The turning top of a camera pan unit carries 25 kg and up to 24 N m. Heights are from the output face of its reducer, which is 54 across with twelve M3 threads on a 40 circle; a hollow shaft 24 across stands 1 proud in its middle. Round it the reducer's fixed housing is 64 across with its top at -1, and its flange is 84 across with its top at -13 and screw heads up to -10. The payload's foot, 90 square, bolts on top with four M6 at (±34.3, ±34.3). A 17 mm cable tube ends in the centre. Below, a loose stop ring 98 across has its top at -14 and one tab reaching 61 from the axis; the cap must push that tab round, pass over a fixed pin 58 out whose top is at -17.5, and keep the ring from rising. The fixed drum's rim is 154.6 across, with its top at -20, and a wider ring round it has its top at -27. Dust must stay out. With the fixed pin at (58, 0), a switch 6 across stands at (0, -68) with its top at -2; it needs a 6 x 3 magnet above it in the home position. Build rate: 120 a year.

Nearly all of it is round, so it is turned to 160 across from a slightly larger 6061 disc. The top is 8 thick over the reducer, with twelve sunk M3 screws and a 0.7 deep recess that centres on the 54 output. A further 1.5 recess clears the hollow shaft.

Eight millimetres would give the payload's M6 screws little more than one diameter of thread. A ring-shaped rib, from 43 to 54 radius, hangs down to -13.5 behind them and gives room for 14 of thread. Its foot also sits 0.5 over the stop ring and keeps it down.

Outside the rib a moat is milled away except for one lug, 5 wide and reaching 61 out. It goes down to -16.5, so it catches the tab by 2.5 and clears the fixed pin by 1. At 24 N m it pushes with about 410 N, or 12 MPa in shear.

The skirt overlaps the drum's rim by 6 with a 0.5 gap, as a dust lip.

The part in CadQuery (millimetres):

```python
"""Pan cap. Its z = 0 is the skirt's foot, 26 below the reducer's output face; DRUM_Z and CAP_Z are heights in the whole machine."""

import cadquery as cq

PITCH = {3: 0.5, 4: 0.7, 5: 0.8, 6: 1.0, 8: 1.25, 12: 1.75}
CLEAR = {3: 3.4, 4: 4.5, 5: 5.5, 6: 6.6, 8: 9.0, 12: 12.5}
COUNTERBORE = {3: 6.2, 5: 10, 6: 11, 8: 14}
EDGE = 0.4  # chamfer on turned edges
DRUM_Z = 815
DRUM_R = 80
DECK_H = 68
DECK_Z = DRUM_Z + DECK_H
CAP_Z, CAP_H, CAP_SKIRT = 877, 34, 77.8
REDUCER_OUT = 20
OUTPUT_CIRCLE = 20
OUTPUT_D = 54
CAP_CEILING = DECK_Z + REDUCER_OUT - CAP_Z
CAP_RIB, CAP_RIB_FOOT, CAP_LUG_FOOT, CAP_LUG_W = (43, 54), 12.5, 9.5, 5
STOP_TIP = 61
HOME_AT = (0, -68)
GUIDE_D = 17
FOOT_BOLTS = [(x, y) for x in (-34.3, 34.3) for y in (-34.3, 34.3)]


def tapped(body, points, m, depth):
    """A blind thread; the core hole goes three pitches deeper."""
    top = body.faces(">Z").workplane(origin=(0, 0, 0))
    return top.pushPoints(points).cboreHole(m - PITCH[m], m, depth, depth + 3 * PITCH[m])


def eased(profile, size=EDGE):
    """A half section, listed anticlockwise as (r, z), with its square outside corners chamfered."""
    out = []
    for before, corner, after in zip(profile[-1:] + profile, profile, profile[1:] + profile[:1]):
        a, b = cq.Vector(corner) - cq.Vector(before), cq.Vector(after) - cq.Vector(corner)
        if corner[0] > 0 and a.normalized().cross(b.normalized()).z > 0.99 and min(a.Length, b.Length) > 2.2 * size:
            out += [(cq.Vector(corner) - a.normalized() * size).toTuple()[:2], (cq.Vector(corner) + b.normalized() * size).toTuple()[:2]]
        else:
            out.append(corner)
    return out


PAN_CAP = eased([(CAP_SKIRT, 0), (DRUM_R, 0), (DRUM_R, CAP_H - 2), (DRUM_R - 2, CAP_H), (GUIDE_D / 2 + 0.05, CAP_H), (GUIDE_D / 2 + 0.05, CAP_CEILING + 1.5), (13.5, CAP_CEILING + 1.5), (13.5, CAP_CEILING),
                 (OUTPUT_D / 2 + 0.02, CAP_CEILING), (OUTPUT_D / 2 + 0.02, CAP_CEILING - 0.7), (CAP_RIB[0], CAP_CEILING - 0.7), (CAP_RIB[0], CAP_RIB_FOOT), (CAP_RIB[1] - 1, CAP_RIB_FOOT),
                 (CAP_RIB[1] - 1, CAP_LUG_FOOT), (CAP_SKIRT, CAP_LUG_FOOT)])

cap = cq.Workplane("XZ").polyline(PAN_CAP).close().revolve(360, (0, 0, 0), (0, 1, 0))

# the moat runs round the rib and its lug
rib_plane = cq.Workplane("XY", origin=(0, 0, CAP_RIB_FOOT))
rib = (
    rib_plane.circle(CAP_RIB[1]).extrude(CAP_CEILING - CAP_RIB_FOOT)
    .union(rib_plane.center(STOP_TIP / 2, 0).rect(STOP_TIP, CAP_LUG_W).extrude(CAP_CEILING - CAP_RIB_FOOT))
    .edges("|Z").edges("<X").fillet(5.5)
)
moat = rib_plane.circle(CAP_SKIRT - 0.3).extrude(CAP_CEILING - CAP_RIB_FOOT).cut(rib)
cap = cap.cut(moat)

around_lug = (
    cq.Workplane("XY", origin=(0, 0, CAP_LUG_FOOT))
    .circle(CAP_SKIRT - 0.3)
    .moveTo((CAP_RIB[1] + STOP_TIP) / 2, 0)
    .rect(STOP_TIP - CAP_RIB[1], CAP_LUG_W)  # the lug that drives the stop ring
    .extrude(CAP_RIB_FOOT - CAP_LUG_FOOT)
)
cap = cap.cut(around_lug)

cap = (
    cap.faces(">Z").workplane(origin=(0, 0, 0))
    .polarArray(OUTPUT_CIRCLE, 0, 360, 12)
    .cboreHole(CLEAR[3], COUNTERBORE[3], 4, CAP_H - CAP_CEILING)
)
cap = tapped(cap, FOOT_BOLTS, 6, 14)
cap = cap.cut(cq.Workplane("XY", origin=(*HOME_AT, CAP_CEILING)).circle(6.1 / 2).extrude(3))

result = cap
```
